- Closes the leading end of an underwater motor pod for good and lets a 3 mm cable out on the axis. The propeller is at the other end. Works at 2 m depth.
- Pod: a tube, 24 mm outside, 20.5 mm bore.
- Motor inside: its back lies 4.5 mm below the tube's end. The can is 20.4 mm across with two flats 15.4 mm apart; its last 5 mm, the end bell, measure 0.6 mm less each way. Tape shuts the end bell before the resin goes in. Two solder tabs stand 2.5 mm off its back, 6.2 mm to each side of the axis.
- The motor must not creep toward this end or turn; its torque peaks at 8 mN m.
- Cable, wires and tabs will be set in poured resin. A rubber sleeve with a 5 mm neck, 2 mm long, is pushed in where the cable leaves.
- The motor runs warm. Forty a year, and water flows past the outside.

This piece is a lid, a motor stop and a mould for the resin in one.

A spigot of 20.3 mm is bonded in the bore with 0.1 mm for glue all round. It reaches 4.5 mm in and its ring rests on the motor's back. From there two keys, 8 mm wide and 8 long, run on between the motor's flats and the tube. Past the slimmer end bell, their last 3 mm stop the can from turning; 8 mN m is only about a newton on them.

Inside, a room of 16 mm clears the tabs, then narrows to a 5 mm bore. Resin fills it around tabs, wires and jacket, and the taper leaves it no way out through the tip. The same bore takes the rubber sleeve.

Outside, a 1 mm rim keeps the tube's 24 mm. The cone then narrows to 8 mm in 8 mm of length, on a flank that is hollow by 1.2 mm, not rounded. It meets the rim at a sharp corner and parts the water poorly, but that costs little: even a flat 24 mm face drags only about 0.06 N at 0.5 m/s, against 1.3 N of thrust. A minus sign on the arc's radius would round it.

Sintered nylon stands the motor's warmth. Paint seals its pores, except on the bonded faces, where the grain helps the glue.

The model, in build123d:

```python
"""Nose cone. Bonded into the pod. It holds the motor down, and two keys along the motor's flats take its torque.

z runs along the pod's axis toward the cone's tip; the tube's end lies at z = 55.
"""

from build123d import *

GLUE_GAP = 0.1
POD_D = 24
POD_FACE_Z = 14
POD_END_Z = 55
POD_BORE = 20.5
LIP_SEAL_L = 2.5
LIP_SEAL_SINK = 0.4
MOTOR_FLATS = 15.4
MOTOR_L = 32
MOTOR_BOSS_H = 1.6
MOTOR_Z = POD_FACE_Z + LIP_SEAL_SINK + LIP_SEAL_L + MOTOR_BOSS_H  # the motor's front face; a shaft seal and the motor's front boss lie between it and the pod's far end
CONE_RIM, CONE_L, CONE_TIP_D, CONE_KEY_L, CONE_KEY_W, CONE_ROOM_D = 1, 9, 8, 8, 8, 16
BOOT_NECK_D = 5
BOOT_NECK_L = 2
MOTOR_BACK_Z = MOTOR_Z + MOTOR_L
CONE_TIP_Z = POD_END_Z + CONE_L
POTTING_TOP = CONE_TIP_Z - BOOT_NECK_L
CONE_ROOM = [(CONE_ROOM_D / 2, MOTOR_BACK_Z), (CONE_ROOM_D / 2, POD_END_Z), (BOOT_NECK_D / 2, POTTING_TOP - 2), (BOOT_NECK_D / 2, POTTING_TOP)]

spigot, rim = (POD_BORE - 2 * GLUE_GAP) / 2, POD_END_Z + CONE_RIM
with BuildPart() as cone:
    with BuildSketch(Plane.XY.offset(MOTOR_BACK_Z)):
        Circle(spigot)
        Rectangle(CONE_KEY_W, POD_BORE, mode=Mode.INTERSECT)
        Rectangle(POD_BORE, MOTOR_FLATS + 2 * GLUE_GAP, mode=Mode.SUBTRACT)
    extrude(amount=-CONE_KEY_L)
    with BuildSketch(Plane.XZ):
        with BuildLine():
            Polyline((CONE_TIP_D / 2, CONE_TIP_Z), (BOOT_NECK_D / 2, CONE_TIP_Z), *reversed(CONE_ROOM),
                     (spigot, MOTOR_BACK_Z), (spigot, POD_END_Z), (POD_D / 2, POD_END_Z), (POD_D / 2, rim))
            RadiusArc((POD_D / 2, rim), (CONE_TIP_D / 2, CONE_TIP_Z), POD_D * 0.6)
        make_face()
    revolve(axis=Axis.Z)

result = cone.part
```
